This part carries a fan motor's stator and bearings, and cools the drive behind it. Distances run forward from its rear face; x, y from the axis.
- Bearing sleeve: steel, 52 mm outside, from 0.5 to 119 mm. Two grooves round it, 50 mm in diameter, lie at 37 to 41 and 79 to 83 mm. The front bearing sits at 103 to 117 mm.
- Stator core: 60 mm bore, from 51 to 111 mm, 11 N m. Its winding reaches back to 36 mm, a thermal cut-out on it to 33.5 mm.
- Rotor: a 172 mm cup and, round it, a skirt of 181 mm bore end at 35 mm. A web joins them at 48 mm. A contactless water seal belongs between. Cooling vanes reach 224 mm diameter and also end at 35 mm.
- Rear threads: four M8 on 266 mm (from 45°); six M5 on 224 mm (from 0°); M4 at (-90.5, 10), (-37.5, 10) for the power module; M3 at (-77, 44.5), (44.5, -77), (-12, 71), (63, 63), (39, 0), (-54, -70.5).
- Leads: 14 mm passage at (-20, 56).
- Heat: 90 W from the drive, air up to 40 °C.
- 4,000 a year.

Fins, tube, collar and screw bosses in one piece call for die casting, and the heat calls for aluminium. I use A380 and cast it round the steel sleeve.

The drive's heat enters a 6 mm rear wall. Twelve ribs spread it, closest under the power module, to 38 fins round the outside. The fins are 42 mm tall beyond the cooling vanes and step down to 23 mm behind them. They taper from 4.2 mm at the root to 2 mm at the tip, so the casting leaves its die.

The stator core is pressed on a 60.06 mm seat that covers only its rear 42 mm. Further forward the tube is 59.6 mm, because a grip over the front bearing would squeeze it.

A collar 2.5 mm thick reaches 12 mm in between cup and skirt, with 0.7 to 1 mm of gap on each side and 1 mm at its tip. Water has to turn twice to get past.

The rear face, rim and core seat are turned after casting: the face to lie flat against the drive, the rim and seat to lose their draft.

The part in CadQuery (millimetres):

```python
"""Stator bushing. z runs rearward: the brief's rear face is at z = 373, and its distances are 373 - z."""

import math
import cadquery as cq

FACE_Z = 373  # the motor's mounting face
MOTOR_SCREW_R = 133
COLLAR_R = 87
COLLAR_T = 2.5
COLLAR_Z = 326
CORE_GRIP = 0.06
LINER_D = 52
ANCHORS, ANCHOR_D, ANCHOR_W = (290, 332), 50, 4  # grooves that the casting fills
LEAD_IN, LEAD_IN_L = 0.5, 1.5  # at each seat's mouth
CORE_Z = 262
CORE_L = 60
CORE_SEAT_Z = 280  # the core grips behind the front bearing, so as not to pinch it
CORE_END = CORE_Z + CORE_L
TUBE_D = 60
TUBE_NOSE_D = 59.6
TUBE_Z = 254
BUSHING_R = 144
BUSHING_T = 6
FINS, FIN_T, FIN_Z, FIN_STEP_R, RIB_Z = 48, 4.2, 325, 116, 344
RIBS, SHORT_RIBS, SHORT_RIB_R = (30, 135, 150, 165, 180, 195, 210, 270, 330), (157.5, 172.5, 187.5), 60  # close under the power module
STOCK, DRAFT, ROOT = 0.5, 1.5, 1  # die castings: machining stock, degrees, inside radius
HOUSING_SCREW_R = 112
BOARD_SCREWS = [(-77, 44.5), (44.5, -77), (-12, 71), (63, 63), (39, 0), (-54, -70.5)]  # for the drive's circuit board; the first two also earth its mains filter
MODULE_AT = (-64, 10)
MODULE_PITCH = 53
MODULE_SCREWS = [(MODULE_AT[0] + side * MODULE_PITCH / 2, MODULE_AT[1]) for side in (-1, 1)]
LEAD_HOLE = (-20, 56)
LEAD_HOLE_D = 14


def turns(count, start=0):
    return [start + 360 * k / count for k in range(count)]


def circle_of(radius, count, start=0):
    return [(radius * math.cos(math.radians(a)), radius * math.sin(math.radians(a))) for a in turns(count, start)]


MOTOR_SCREWS = circle_of(MOTOR_SCREW_R, 4, 45)
HOUSING_SCREWS = circle_of(HOUSING_SCREW_R, 6)
THROUGH_BOSSES = [(MOTOR_SCREWS, 8, 16), (HOUSING_SCREWS, 5, 11)]  # places, thread, height
BLIND_BOSSES = [(BOARD_SCREWS, 3, 13), (MODULE_SCREWS, 4, 16)]


def bosses(places, z, thread_d, height):
    r = 0.75 * thread_d + 2
    tip = r - height * math.tan(math.radians(2 * DRAFT))
    boss = cq.Solid.makeCone(r, tip, height, cq.Vector(0, 0, 0), cq.Vector(0, 0, -1))
    return cq.Workplane("XY", origin=(0, 0, z)).pushPoints(places).eachpoint(lambda loc: boss.moved(loc), True)


def fins(start, end, angles):
    """Tall outside the cooling wheel, low behind it and inside the collar."""
    floor = FACE_Z - BUSHING_T
    lean = (floor - FIN_Z) * math.tan(math.radians(DRAFT))
    root, tip, foot = FIN_T / 2, FIN_T / 2 - lean, (FIN_T + 3 * ROOT) / 2
    section = [
        (-tip, FIN_Z), (tip, FIN_Z), (root, floor), (foot, floor),
        (foot, floor + ROOT), (-foot, floor + ROOT), (-foot, floor), (-root, floor),
    ]
    if end > FIN_STEP_R:
        step = [(FIN_STEP_R, RIB_Z), (FIN_STEP_R + lean, FIN_Z), (end - lean, FIN_Z)]
    else:
        step = [(end, RIB_Z)]
    outline = (
        cq.Workplane("XZ")
        .polyline([(start, FACE_Z), (start + lean, RIB_Z), *step, (end, FACE_Z)])
        .close()
        .extrude(FIN_T, both=True)
    )
    fin = (
        cq.Workplane("YZ", origin=(start, 0, 0))
        .polyline(section)
        .close()
        .extrude(end - start)
        .edges(cq.selectors.BoxSelector((start, -root - 0.1, floor - 0.1), (end, root + 0.1, floor + 0.1)))
        .fillet(ROOT)
        .intersect(outline)
    )
    return cq.Workplane("XY").newObject([fin.val().rotate((0, 0, 0), (0, 0, 1), a) for a in angles])


def core_seat():
    """From the tube's nose to the shoulder; a taper leads the core onto its grip."""
    nose, seat = TUBE_NOSE_D / 2, (TUBE_D + CORE_GRIP) / 2
    return [(nose - LEAD_IN, TUBE_Z), (nose, TUBE_Z + LEAD_IN_L), (nose, CORE_SEAT_Z - LEAD_IN_L), (seat, CORE_SEAT_Z), (seat, CORE_END)]


back, floor = FACE_Z + STOCK, FACE_Z - BUSHING_T
tube_r = TUBE_D / 2 + STOCK
shoulder_r = tube_r + 1.2 * (CORE_END - TUBE_Z) / (floor - TUBE_Z)

# tube, collar and plate
part = (
    cq.Workplane("XZ")
    .polyline([
        (LINER_D / 2, TUBE_Z),
        *core_seat(),
        (shoulder_r, CORE_END),
        (tube_r + 1.2, floor),
        (COLLAR_R - 1, floor),
        (COLLAR_R, COLLAR_Z),
        (COLLAR_R + COLLAR_T, COLLAR_Z),
        (COLLAR_R + COLLAR_T + 0.9, floor),
        (BUSHING_R, floor),
        (BUSHING_R, FACE_Z),
        (LINER_D / 2, FACE_Z),
    ])
    .close()
    .revolve(360, (0, 0, 0), (0, 1, 0))
)
for places, d, height in THROUGH_BOSSES:
    part = part.union(bosses(places, floor, d, height - BUSHING_T))
part = (
    part.edges("%CIRCLE")
    .filter(lambda e: abs(e.Center().z - floor) < 0.01 and e.radius() < BUSHING_R - 1)
    .fillet(ROOT)
)

part = part.union(fins(COLLAR_R + 1, BUSHING_R - 2, [a for a in turns(FINS) if a % 60 and a % 90 != 45]))  # none over the screws
part = part.union(fins(TUBE_D / 2 - 1, COLLAR_R + 0.5, RIBS))
part = part.union(fins(SHORT_RIB_R, COLLAR_R + 0.5, SHORT_RIBS))
for places, d, height in BLIND_BOSSES:
    part = part.union(bosses(places, floor, d, height - BUSHING_T))

for z in ANCHORS:
    part = part.union(
        cq.Workplane("XY", origin=(0, 0, z)).circle((LINER_D + 1) / 2).circle(ANCHOR_D / 2).extrude(ANCHOR_W)
    )

lead_hole = cq.Solid.makeCone(LEAD_HOLE_D / 2 + 0.3, LEAD_HOLE_D / 2, back - floor, cq.Vector(*LEAD_HOLE, floor))
part = part.cut(cq.Workplane(obj=lead_hole))

face = cq.Workplane("XY", origin=(0, 0, FACE_Z))
for places, d, _ in THROUGH_BOSSES:
    part = part.copyWorkplane(face).pushPoints(places).hole(d)
for places, d, height in BLIND_BOSSES:
    # Blind threads, down from the face
    part = part.copyWorkplane(face).pushPoints(places).hole(d, height - 5)

result = part
```
